- Passes drive along a four-metre cleaning robot, from one shaft end to the next, so that wheels far apart turn together.
- Each shaft end is a 14.8 mm round stub that reaches 28 mm in. A 5 mm cross pin holds it.
- The pins are 1,782 mm apart. The slot in one stub takes up errors in length.
- At one place the stub slides another 46 mm in for a wheel change, so nothing may stand in its way.
- Torque: 11 N m at worst, both ways, at 80 rpm. Twist should stay under 10 degrees.
- A box floor lies 14 mm above the axis.
- Open to sand and rain; 600 a year. Two people carry the whole machine, so weight counts.

A tube that slips over the stubs needs no welded ends or couplings of its own. Its bore is 15 mm, 0.2 over the stubs, and clear all along for the sliding one.

With 18 mm outside, the wall is 1.5 mm. At 11 N m it twists 11,000 x 1,782 / (26,000 x 5,336) = 0.14 rad, or 8 degrees, and the shear stress is 19 MPa. So twist governs, not strength. The pins press on each wall with about 670 N over 5 x 1.5 mm, which is 89 MPa and fine for 6063-T6.

The tube weighs 0.38 kg and sags about 1.5 mm under its own weight. That doesn't matter at 80 rpm, with 5 mm to the floor above.

It is sawn to 1,810 mm, which leaves 14 mm from each hole to the end, and cross-drilled through both walls in a jig. The jig keeps the two holes in line and at their distance. Both ends are alike, so it can't be fitted the wrong way round.

The model, in build123d:

```python
"""Line tube."""

from build123d import *

SHAFT_D = 15
LINE_D = 18
LINE_L = 1810
LINE_PIN_D = 5
LINE_PIN_IN = 14
UP = (Align.CENTER, Align.CENTER, Align.MIN)


def ring(outside, bore, length, edge=0):
    with BuildPart() as part:
        Cylinder(outside / 2, length, align=UP)
        if edge:
            chamfer(part.edges().filter_by(GeomType.CIRCLE), edge)
        Hole(bore / 2)
    return part.part


with BuildPart() as tube:
    add(ring(LINE_D, SHAFT_D, LINE_L))
    with Locations(*[Location((0, 0, z), (0, 90, 0)) for z in (LINE_PIN_IN, LINE_L - LINE_PIN_IN)]):
        Hole(LINE_PIN_D / 2)

result = tube.part
```
